A technician pulls a 0.9 kg power module out of its cage by this handle, then folds it away so that the rack door closes.
- It hinges on two posts, 6 mm across and 32 apart, which stand on the module's front panel. They are 17.8 mm high, and the edge of their front end is rounded to 2.5 mm.
- Each post has a 2.2 mm slot, open at the front, and a 1.5 mm pin across it. The pins are 14.3 mm in front of the panel and the slot floors 10 mm.
- It must fold to either side until it rests on the panel, and stay within 25 mm of it.
- Folded out, it must admit a hooked finger.
- Pull or push: 80 N.
- 20,000 a year, with a finish that bears handling.

Rod bent to a bow does this with one piece, so I take 4 mm mild steel, chromed. An 80 N pull at the middle of the 32 mm span gives 640 Nmm at most, or 102 MPa, against a yield of 235.

The bow's centreline lies 25 mm from the hinge. Folded out, that leaves 37 mm between bow and panel, and 28 mm between the legs. Folded away, the rod touches the panel at asin((14.3 - 2) / 25), about 29.5 degrees, on either side. The corners are bent at a 9 mm centreline radius.

The legs' ends are milled to 2 mm tongues with 1.6 mm eyes. The flats run 4.5 mm from the hinge, so the full rod stays clear of the post over the whole swing. The ends reach 2 mm past the hinge and are chamfered, so they turn clear of the slot floor.

The model, in OpenSCAD:

```openscad
// Handle. The origin lies on the hinge's axis (Z), midway between the posts; the bow points to -X.

$fn = 96;

FAN_PITCH = 32;
ROD = 4;
BOW_R = 9;
REACH = 25;
TIP = 2;
TIP_CHAMFER = 1;
TONGUE_T = 2;
TONGUE_L = 4.5;
EYE = 1.6;

half = FAN_PITCH / 2;
eps = 0.01;

// Straight rod along +Z with a chamfered tip
module arm(length) {
    rotate_extrude()
        polygon([
            [0, 0],
            [ROD / 2, 0],
            [ROD / 2, length - TIP_CHAMFER],
            [ROD / 2 - TIP_CHAMFER, length],
            [0, length]
        ]);
}

module bend() {
    rotate([90, 0, 0])
        rotate([0, 0, 90])
            rotate_extrude(angle = 90)
                translate([BOW_R, 0])
                    circle(d = ROD);
}

module bow() {
    for (m = [0, 1])
        mirror([0, 0, m]) {
            translate([-REACH + BOW_R - eps, 0, half])
                rotate([0, 90, 0])
                    arm(REACH - BOW_R + TIP + eps);
            translate([-REACH + BOW_R, 0, half - BOW_R])
                bend();
        }
    translate([-REACH, 0, 0])
        cylinder(d = ROD, h = FAN_PITCH - 2 * BOW_R + 2 * eps, center = true);
}

module bail() {
    difference() {
        bow();
        for (z = [-half, half])
            for (low = [z - ROD, z + TONGUE_T / 2])
                translate([-TONGUE_L, -ROD, low])
                    cube([TONGUE_L + TIP + eps, 2 * ROD, ROD - TONGUE_T / 2]);
        cylinder(d = EYE, h = 2 * FAN_PITCH, center = true);
    }
}

bail();
```
